- Ends the upper arm of a delta robot and carries the two balls on which its rods swing.
- Arm tube: carbon fibre, 60 mm outside, 55 mm bore. Datum: the tube's axis and end face.
- Ball line: 32 mm beyond the tube's end, 27 mm to the side of its axis and square to it.
- Two ball studs on that line, balls 100 mm apart. Each has an M8 end 14 mm long, threaded over its last 11 mm, and a 15 mm collar, whose face is 28 mm from the ball's centre. They are tightened to 18 N m.
- Worst load: 1.2 kN on one ball, along its rod.
- It is swung at up to 900°/s, so mass counts.
- Hosed down with the line.
- 600 a year.

The stud collars fix two faces 44 mm apart, so I join them with a short cross bar at the end of a round body. Turned and milled 6061-T6 suits 600 a year and needs no tooling.

The bar has a 9 mm radius about the ball line, which leaves 5 mm round the M8 threads. It stands 6 mm out of the 60 mm body. One 6.8 mm hole runs through and is threaded 17 mm deep from each side. Spot faces 16 mm across clear the collars.

A 54.75 mm spigot, 30 mm long, is bonded into the tube with 0.125 mm of glue all round. The ball is 74 mm from the spigot's middle (27 and 50 mm to the sides, 47 mm along the tube), so the worst ball load bends and twists the joint with at most 1.2 kN × 74 mm = 89 N m. Taken all as bending, that is 1.3 MPa in the glue, and the thrust itself adds 0.2 MPa. Structural epoxy bears over 10 MPa.

To save mass the body is bored to 48 mm, up to a solid end 22 mm thick that holds the bar.

The model, in FreeCAD:

```python
"""Elbow. z runs along the tube's axis from the arm's shoulder axis: the tube's end face is at z = 213, the ball line at z = 245 and x = 27."""

import math
import FreeCAD as App
import Part
from FreeCAD import Vector

ARM_LENGTH = 245  # along the tube, to the ball line
BALL_DROP = 27  # the ball line lies under the tube's axis
EDGE = 0.5  # lead-in chamfers
BOND = 0.25
M8_D, M8_CORE = 8, 6.8
ARM_TUBE_D = 60
ARM_TUBE_BORE = 55
ARM_TUBE_TO = 213
ARM_SPIGOT = 30
ARM_HOLLOW_D = 48
BAR_R, BAR_HALF, BAR_BLEND, ELBOW_END_T = 9, 22, 4.5, 22
STUD_COLLAR_D = 15
STUD_THREAD_L = 14
STUD_TAPPED = STUD_THREAD_L + 3
ELBOW_END = ARM_LENGTH + BAR_R

# The blend's axis, from the ball line
reach = BAR_R + BAR_BLEND
across = ARM_TUBE_D / 2 + 0.2 + BAR_BLEND - BALL_DROP
back = math.sqrt(reach**2 - across**2)
start, floor, bar_from = ARM_TUBE_TO - ARM_SPIGOT, ELBOW_END - ELBOW_END_T, ARM_LENGTH - back


def bar_side(y):
    """The cross bar's outline, seen along it, where it stands out of the elbow: from its blend to the end face."""
    middle = (math.pi + math.atan2(back, -across)) / 2
    blend_from = Vector(BALL_DROP + across - BAR_BLEND, y, bar_from)
    blend_middle = Vector(BALL_DROP + across + BAR_BLEND * math.cos(middle), y, bar_from + BAR_BLEND * math.sin(middle))
    touch = Vector(BALL_DROP + across * BAR_R / reach, y, ARM_LENGTH - back * BAR_R / reach)
    return [
        Part.Arc(blend_from, blend_middle, touch).toShape(),
        Part.Arc(touch, Vector(BALL_DROP + BAR_R, y, ARM_LENGTH), Vector(BALL_DROP, y, ELBOW_END)).toShape(),
    ]


def elbow_end_outline(z):
    """The tube's round with the cross bar's block, blended into each other."""
    r, blend, up = ARM_TUBE_D / 2, BAR_BLEND + 1, Vector(0, 0, 1)
    y = BAR_HALF + blend
    x = math.sqrt((r + blend) ** 2 - y**2)
    angle = math.degrees(math.atan2(y, x))
    far = BALL_DROP + BAR_R + 1
    block = Part.makePolygon([
        Vector(x, -BAR_HALF, z),
        Vector(far, -BAR_HALF, z),
        Vector(far, BAR_HALF, z),
        Vector(x, BAR_HALF, z),
    ])
    return Part.Face(Part.Wire([
        Part.makeCircle(r, Vector(0, 0, z), up, angle, 360 - angle),
        Part.makeCircle(blend, Vector(x, -y, z), up, 90, 180 - angle),
        *block.Edges,
        Part.makeCircle(blend, Vector(x, y, z), up, 180 + angle, 270),
    ]))


def elbow_outside():
    """From the spigot's end to the cross bar."""
    r, spigot = ARM_TUBE_D / 2, (ARM_TUBE_BORE - BOND) / 2
    return [(spigot - EDGE, start), (spigot, start + 1), (spigot, ARM_TUBE_TO), (r, ARM_TUBE_TO), (r, bar_from)]


points = [(0, floor), (ARM_HOLLOW_D / 2, floor), (ARM_HOLLOW_D / 2, start), *elbow_outside(), (0, bar_from), (0, floor)]
profile = Part.Face(Part.makePolygon([Vector(x, 0, z) for x, z in points]))
elbow = profile.revolve(Vector(0, 0, 0), Vector(0, 0, 1), 360)
end = elbow_end_outline(bar_from).extrude(Vector(0, 0, ELBOW_END - bar_from))
elbow = elbow.fuse(end).removeSplitter()

y = -ARM_TUBE_D
rest = Part.makePolygon([
    Vector(BALL_DROP, y, ELBOW_END),
    Vector(ARM_TUBE_D, y, ELBOW_END),
    Vector(ARM_TUBE_D, y, bar_from),
    Vector(BALL_DROP + across - BAR_BLEND, y, bar_from),
])
around_bar = Part.Face(Part.Wire([*bar_side(y), *rest.Edges]))
elbow = elbow.cut(around_bar.extrude(Vector(0, 2 * ARM_TUBE_D, 0)))

# Tapped for a ball stud from each side, on one core hole
elbow = elbow.cut(Part.makeCylinder(M8_CORE / 2, 2 * BAR_HALF, Vector(BALL_DROP, -BAR_HALF, ARM_LENGTH), Vector(0, 1, 0)))
for way in (1, -1):
    face = Vector(BALL_DROP, way * BAR_HALF, ARM_LENGTH)
    elbow = elbow.cut(Part.makeCylinder((STUD_COLLAR_D + 1) / 2, BAR_R, face, Vector(0, way, 0)))
    elbow = elbow.cut(Part.makeCylinder(M8_D / 2, STUD_TAPPED, face, Vector(0, -way, 0)))

result = elbow.removeSplitter()
Part.show(result)
```
